Front plate for an oven's temperature controller: the surface the user sees round the display and keys. Measure from the middle of the controller's front.

- It lies in a recess of the grey plastic case, 88.4 square and 1 deep, and should end level with the rim.
- Display module: 72 × 47, centred 13.5 above the middle; it must stay fully visible.
- Five round key caps, 8 across, in a row 30 below the middle, 15 apart. They stand 1 proud, move inward by 0.3 and must not stick.
- It should hide the case behind and make the display stand out.
- Touched daily, at room temperature.
- 300 a year.

At this volume a flat sheet cut by laser costs less than another mould, and a design change needs only a new file. Black acrylic, 1 mm thick, fills the recess level with its rim, is dark right through to the cut edges, and sets off the display.

The plate is 88 square, 0.2 smaller than the recess on each side, with corner radii of 1. It is glued in.

The display's window is 72.6 × 47.6 and the key holes are 8.6. Both leave 0.3 all round: enough for the board's position to vary a little without a cap rubbing. Between the key holes 6.4 mm of sheet remains, and 7.7 beside the window, so the plate can be handled before it is glued.

The model, in OpenSCAD:

```openscad
// Controller face.

$fn = 96;

FACE = 88;
FACE_T = 1;
FACE_R = 1;
DISPLAY = [72, 47];
DISPLAY_Y = 13.5;
KEY_D = 8;
KEY_PITCH = 15;
KEY_Y = -30;
KEYS = [for (k = [-2:2]) [k * KEY_PITCH, KEY_Y]];
CLEARANCE = 0.6;

module face_openings() {
    translate([0, DISPLAY_Y])
        square([DISPLAY[0] + CLEARANCE, DISPLAY[1] + CLEARANCE], center = true);
    for (key = KEYS)
        translate(key)
            circle(d = KEY_D + CLEARANCE);
}

linear_extrude(FACE_T)
    difference() {
        offset(r = FACE_R)
            square(FACE - 2 * FACE_R, center = true);
        face_openings();
    }
```
